A turner tightens our chuck with a loose T-shaped key. This job is its shank; the handle is a separate 12 mm round bar, 240 long, with a knurled middle of 12.09 mean diameter that has to sit tight across the shank.

Take the mouth of the chuck's socket as datum. The socket is 12 mm square with 1 mm corner radii, 17 deep, and has a 17 mm countersink at its mouth. It lies 2 mm below the rim of a 200 mm chuck, in a 36 mm round opening. Jaws can stand up to 38 mm beyond the rim nearby, and hands on the bar must clear them.

Design for 160 N·m, applied with both hands. The key is put in and taken out many times a day, with oily fingers, and gets dropped. We need 3,000 a year.

Torsion in the square decides the steel. At 11.85 across, for an easy fit in the socket, 160 N·m gives about 460 MPa of shear, so the shank is 42CrMo4, hardened through. It is turned from 22 mm bar and the square is milled.

The flats are 20 long, 3 more than the socket's depth, and run out in a 2 mm radius instead of a sharp notch. The corners are turned down to 15.6 across, which clears the socket's rounded corners and leaves no sharp edge to chip. Chamfers at the tip help it find the hole. Behind the square the neck is 18 mm, where shear falls to 140 MPa.

The shank is 130 long, with the bar's hole 115 from the tip. That holds the bar 96 mm above the rim, well outside the jaws. The hole is 12.05: the bar's plain arm slides through and its knurl grips.

Nothing in the bare shank pushes it out, and a key left in the chuck is flung when the spindle starts. So the key has a spring round the neck, of 2 mm spring steel wire, 50 long when free and about 2 N/mm. It is a separate piece, pushed on over the tip. Its last coil is wound to 17.5 inside and sits tight on the neck against the shoulder, whose taper it could pass only by opening to 22. The other coils are 19 inside: they slide on the neck, and the free end presses on the face round the 17 mm countersink.

From shoulder to socket mouth there are 28 mm with the key home and 45 with its tip at the mouth. The spring's eleven coils close up at 22, so they let the key go home, where the hands hold it against 44 N. The key with its bar weighs about 5 N and presses the spring down by only 2.5 mm, to 47.5, so the spring lifts it right out.

The model, in CadQuery:

```python
"""Key shank. z = 0 is its tip, 17 mm inside the socket's mouth when the key is home; +z runs towards the bar."""

import cadquery as cq

CHAMFER = 1
SQUARE = 12
SOCKET_DEPTH = 17
KEY_D, KEY_L, KEY_NECK_D, KEY_NECK_L = 22, 130, 18, 45
KEY_SQUARE, KEY_SQUARE_L, KEY_RUNOUT, KEY_TIP_D = SQUARE - 0.15, SOCKET_DEPTH + 3, 2, 15.6
BAR_Z = 115
BAR_HOLE = 12.05


def turned(*points):
    """Revolves an outline in the XZ plane."""
    return cq.Workplane("XZ").polyline(points).close().revolve(360, (0, 0, 0), (0, 1, 0))


def key_neck():
    """The shank's turned end, as (radius, z). The ejecting spring's last coil grips the neck, against the shoulder."""
    neck, tip = KEY_NECK_D / 2, KEY_TIP_D / 2
    return [(tip, CHAMFER), (tip, KEY_SQUARE_L), (neck, KEY_SQUARE_L + 2), (neck, KEY_NECK_L), (KEY_D / 2, KEY_NECK_L + 4)]


r, flat = KEY_D / 2, KEY_SQUARE / 2
key = turned((0, 0), (KEY_TIP_D / 2 - CHAMFER, 0), *key_neck(), (r, KEY_L - CHAMFER), (r - CHAMFER, KEY_L), (0, KEY_L))

# The square's flats start with a chamfer and run out in a radius
flat_cut = (
    cq.Workplane("XZ")
    .moveTo(flat - CHAMFER, 0)
    .lineTo(flat, CHAMFER)
    .lineTo(flat, KEY_SQUARE_L - KEY_RUNOUT)
    .tangentArcPoint((KEY_RUNOUT, KEY_RUNOUT), relative=True)
    .lineTo(flat + KEY_D, KEY_SQUARE_L)
    .lineTo(flat + KEY_D, 0)
    .close()
    .extrude(r, both=True)
)
for angle in (0, 90, 180, 270):
    key = key.cut(flat_cut.rotate((0, 0, 0), (0, 0, 1), angle))

key = key.cut(cq.Workplane("XZ").center(0, BAR_Z).circle(BAR_HOLE / 2).extrude(KEY_D, both=True))

result = key
```
